Job: hold a NEMA 17 stepper that focuses a telescope, and keep the slide it drives from turning.

Datum: the end face of the round stand below, 112 outside and 92 inside, with four M5 threads on a 102 circle at 45°. The motor stands on the far side, with its lead screw pointing down through the middle. Its face has a 22 mm boss, 2 high, and four M3 threads, 31 mm apart and 4.8 deep. An 8 mm dowel pin, 33 mm from the axis at 0°, must hang down from this part; the slide bears on it with about 14 N. A 5 mm motor cable passes in a 9 mm grommet, 66 mm from the axis at 270°.

A plastic cap, 150 inside, covers the motor and is held at this part's edge by three M4 screws (90°, 210°, 330°). Thrust is up to 300 N. Ten a year.

Apart from the threads in its edge this is flat work, so it is a laser-cut disc of 6061 with its holes finished in a jig. It sits under the cap and stays uncoated.

Thickness has two masters. The edge must take M4 threads for the cap, and 7.94 mm plate leaves nearly 2 mm on each side of them. The motor's threads are 4.8 deep, and M3 x 12 screws from below reach 4.1 into them, so they hold without bottoming.

The disc is 149.4 across, 0.3 per side inside the cap. The centre hole is 22.4, which leaves the boss 0.2 of play per side, and the 5.5 holes for the M5 screws leave the disc 0.25 on the stand. So the holes alone can leave the lead screw 0.45 off the axis, where it would push the slide sideways. Its nut on the slide must centre it: with the four M5 screws just slack, run the slide up to its end nearest the motor, then tighten them.

The guide pin is pressed into a hole reamed 0.02 under its 8 mm. Its 14 N is small, but any looseness there would let the slide twist. The 9 mm grommet hole lies outside the stand, so the cable never enters the moving space.

The model, in CadQuery:

```python
"""Motor plate."""

import math
import cadquery as cq

PRESS = 0.02
SHELL = 3
FOCUSER_CABLE = 5
HUB_D = 112
STAND_BORE = 92
CAP_D = 156
MOTOR_PLATE_T = 7.94
MOTOR_PLATE_D = CAP_D - 2 * SHELL - 0.6
GUIDE_PIN = (8, 60)
GUIDE_PIN_R = 33
STEPPER_HOLES = 31
STEPPER_BOSS = 22
METRIC = {3: (0.5, 2.5, 3.4, 6.5), 4: (0.7, 3.3, 4.5, 8.5), 5: (0.8, 4.2, 5.5, 9.5)}


def tap_blind(r, z, d, depth):
    """A tapped hole with its core and drill point, sunk along -x from its mouth at x = r."""
    pitch, core = METRIC[d][:2]
    end = depth + math.ceil(2 * pitch)
    return (
        cq.Workplane("XY", origin=(0, 0, z))
        .polyline([
            (r + 1, 0),
            (r + 1, d / 2),
            (r - depth, d / 2),
            (r - depth, core / 2),
            (r - end, core / 2),
            (r - end - 0.3 * core, 0),
        ])
        .close()
        .revolve(360, (0, 0, 0), (1, 0, 0))
    )


plate = (
    cq.Workplane("XY")
    .circle(MOTOR_PLATE_D / 2)
    .circle((STEPPER_BOSS + 0.4) / 2)
    .extrude(MOTOR_PLATE_T)
    .faces(">Z")
    .workplane(origin=(0, 0, MOTOR_PLATE_T))
    .pushPoints([(0, -66)])
    .hole(FOCUSER_CABLE + 4)
    .pushPoints([(GUIDE_PIN_R, 0)])
    .hole(GUIDE_PIN[0] - PRESS)
    # Stepper screws
    .rarray(STEPPER_HOLES, STEPPER_HOLES, 2, 2)
    .hole(METRIC[3][2])
    # Motor plate screws
    .polarArray((HUB_D + STAND_BORE) / 4, 45, 360, 4)
    .hole(METRIC[5][2])
)

# Cap screws, M4 x 10
reach = 10 - (SHELL + 0.3)
cap_thread = tap_blind(MOTOR_PLATE_D / 2, MOTOR_PLATE_T / 2, 4, math.ceil(reach + 1.5 * METRIC[4][0]))
for angle in (90, 210, 330):
    plate = plate.cut(cap_thread.rotate((0, 0, 0), (0, 0, 1), angle))

result = plate
```
